Cables run through the middle of a robot joint while its motor shaft spins round them at 2,000 rpm. This part keeps the two apart, and also carries the joint's slow output angle back to a sensor.

Count from the shoulder in the output hub where it stops. The hub holds it from 0 to 14 mm in a 12 mm bore. A rubber V-ring for a 12 mm shaft grips it just ahead of 34. From 34 to 115.5 the motor shaft turns round it, with a 13 mm bore. A ball bearing with a 12 mm bore supports it from 116 to 120, and the sensor's magnetic ring, also 12 mm in the bore, is clamped on from 120.5 to 126.5. Two cable pairs, each 3 mm thick, pass inside and are threaded by hand before their plugs go on. Grease is near. Yearly need: 400.

It has to be straight and thin, since only 13 mm is free round it and the cables want the rest. Drawn 304 tube of 12.5 x 1.5 mm does this with no boring. It is sawn to 126.5 mm and ground outside to 11.98.

One diameter over the whole length suits hub, V-ring, bearing and sensor ring, so it can be ground centreless, fed straight through. Taking 0.52 mm off the diameter needs several passes. The 0.02 mm of play in the hub is the glue gap, and it lets the bearing slide on.

Grinding leaves a wall of 1.24 mm. The bore stays at 9.5 mm, against about 6.4 across both cable pairs side by side. To the spinning shaft there is 0.5 mm all round, which is why the rear end needs its bearing and can't hang free from the hub. Stainless steel needs no coating that would upset the ground size.

Left as sawn, both ends would be sharp. That can cut the V-ring as it is pushed on, and the cables' insulation, since the rear mouth turns against them. So both ends have a 0.3 mm chamfer outside and the bore's edge rounded to 0.5 mm, which leaves 0.44 mm of the wall flat. They are cut after grinding, which takes 0.26 mm off the radius and would leave next to nothing of a chamfer made before it.

CAD program (CadQuery, mm):

```python
"""Central tube 25. z counts from the joint's seam, so the shoulder in the output hub, the brief's 0, lies at z = 12."""

import cadquery as cq

CLOSE = 0.02
CUP_LENGTH = 23
TUBE_STOCK = (12.5, 1.5)  # the drawn tube that the central tube is ground from
TUBE_CHAMFER, TUBE_ROUND = 0.3, 0.5  # at both its ends, cut after grinding: outside for the V-ring, in the bore for the cables
READ_GAP, READ_HEAD = 0.5, (5, 5, 2.5)
RING_HUB = (16, 3.5)


class Joint:
    """The sizes of one joint cartridge. z runs from the seam into the barrel."""

    tube = 12  # the central tube is alike in all sizes

    def __init__(self, **sizes):
        self.roller_z = sizes["screw"] + sizes["plate"]
        self.roller_end = self.roller_z + sizes["roller"][2]
        self.hub_z = self.roller_z + 3
        self.cup_z = self.roller_end + sizes["hub_collar"]
        self.spline_z = self.cup_z + CUP_LENGTH
        self.spline_end = self.spline_z + sizes["spline_width"]
        self.seal_z = self.spline_end + 1
        self.front_z = self.seal_z + sizes["seal"][1] + 1
        self.ball_width = sizes["ball"][2]
        self.wall_end = self.front_z + self.ball_width
        self.stack_z = self.wall_end + 1 + sizes["winding"]
        self.stack_end = self.stack_z + sizes["stack"]
        self.shield_z = self.stack_end + sizes["winding"] + 1
        self.brake_z = self.shield_z + self.ball_width + 2
        self.board_z = self.brake_z + sizes["standoff"]
        self.track_z = self.board_z - READ_HEAD[2] - READ_GAP


LARGE = Joint(  # J1 and J2
    roller=(60, 90, 13), plate=3, hub_collar=3, screw=4,
    spline_width=10, seal=(32, 4), ball=(25, 37, 7, 28.8),
    stack=18, winding=5, standoff=30)

j = LARGE
z, end = j.hub_z + 2, j.track_z + RING_HUB[1]

tube = (
    cq.Workplane("XY", origin=(0, 0, z))
    .circle((j.tube - CLOSE) / 2)
    .circle((TUBE_STOCK[0] - 2 * TUBE_STOCK[1]) / 2)
    .extrude(end - z)
    .edges(cq.selectors.RadiusNthSelector(-1))
    .chamfer(TUBE_CHAMFER)
    .edges(cq.selectors.RadiusNthSelector(0))
    .fillet(TUBE_ROUND)
)

result = tube
```
